- Job: the front wall of a driverless pallet truck's welded centre box. It ties two side walls together and carries the charging contacts, a docking sensor and a scanner bracket.
- Datum: truck centre line (y) and ground (z).
- Side walls: 12 thick, centred on y ±125; they butt against its rear face. Floor top at z 37; a deck lies at z 243.
- Contact block on the front face: 144 × 64, centre z 128, screw holes 134 × 54 apart. Two terminals at y ±35 reach 10 behind the block. Smaller screw heads stand behind it, up to 14 above and below its centre. Both 4 mm leads leave toward −y, run on along the plate's front face, and must be connected before the block goes on.
- Docking sensor: centre z 190, holes 24 apart, 3 mm lead to the rear.
- Scanner bracket: M6 screws at y ±35, z 229; about 2 kg with what it carries.
- Load: dock heads push with 60 N.
- Dry, dusty hall. 200 a year.

Everything mounted here needs a thread in one flat face, so I use 6 mm S235 plate. It is laser cut, then drilled and tapped, and welded to the floor and both side walls. It measures 262 × 206, flush with the walls' outer faces.

The contacts decide the one large opening, 156 × 36. At 36 high it clears the screw heads, which span 28, and leaves 9 mm from its edge to the centres of the block's M3 threads.

It is off centre on purpose, from y −106 to +50. The extra length lies where the leads leave, so they can hang out to be screwed to the terminals and then go back in with the block. The block ends at y −72, so 34 of the window stays open beside it, and there the leads come out to the front face. It stops 13 short of the side wall.

A Ø10 hole passes the sensor's lead. The M6 threads have the full 6 mm of plate, ample for a bracket that weighs 2 kg with its load. The dock's 60 N goes through the block into this plate, not into the outer cover.

The part in CadQuery (millimetres):

```python
"""Front plate, drawn lying flat: x is the truck's y, y is the height above the ground, and z runs from the front face (0) to the rear face."""

import cadquery as cq

CLEARANCE = 25
CONTACT_Z = 128
CONTACT_SCREWS = (134, 54)
CONTACT_WINDOW = (-106, 50, 36)
DOCK_EYE_Z = 190
DOCK_EYE_HOLES = 24
FLOOR_T = 12
PLATE_T = 6
FLOOR_TOP = CLEARANCE + FLOOR_T
BULK_Y = 125
BULK_T = 12
BULK_OUT = BULK_Y + BULK_T / 2
DECK_Z = 243
LIDAR_SCREWS = (35, 229)
SIDES = (-1, 1)

# The charging leads hang out of its window to be screwed to the contacts, go back with them, and run on along its outer face.
y0, y1, high = CONTACT_WINDOW
window = (
    cq.Workplane("XY", origin=((y0 + y1) / 2, CONTACT_Z, 0))
    .box(y1 - y0, high, PLATE_T, centered=(True, True, False))
    .edges("|Z")
    .fillet(6)
)

plate = (
    cq.Workplane("XY", origin=(0, FLOOR_TOP, 0))
    .box(2 * BULK_OUT, DECK_Z - FLOOR_TOP, PLATE_T, centered=(True, False, False))
    .edges("|Z")
    .edges(">Y")
    .fillet(3)
    .cut(window)
    .faces(">Z")
    .workplane(origin=(0, DOCK_EYE_Z, 0))
    .hole(10)
    .pushPoints([(side * DOCK_EYE_HOLES / 2, 0) for side in SIDES])
    .hole(3)
    .faces(">Z")
    .workplane(origin=(0, CONTACT_Z, 0))
    .rarray(*CONTACT_SCREWS, 2, 2)
    .hole(3)
    .faces(">Z")
    .workplane(origin=(0, 0, 0))
    .pushPoints([(side * LIDAR_SCREWS[0], LIDAR_SCREWS[1]) for side in SIDES])
    .hole(6)
)

result = plate
```
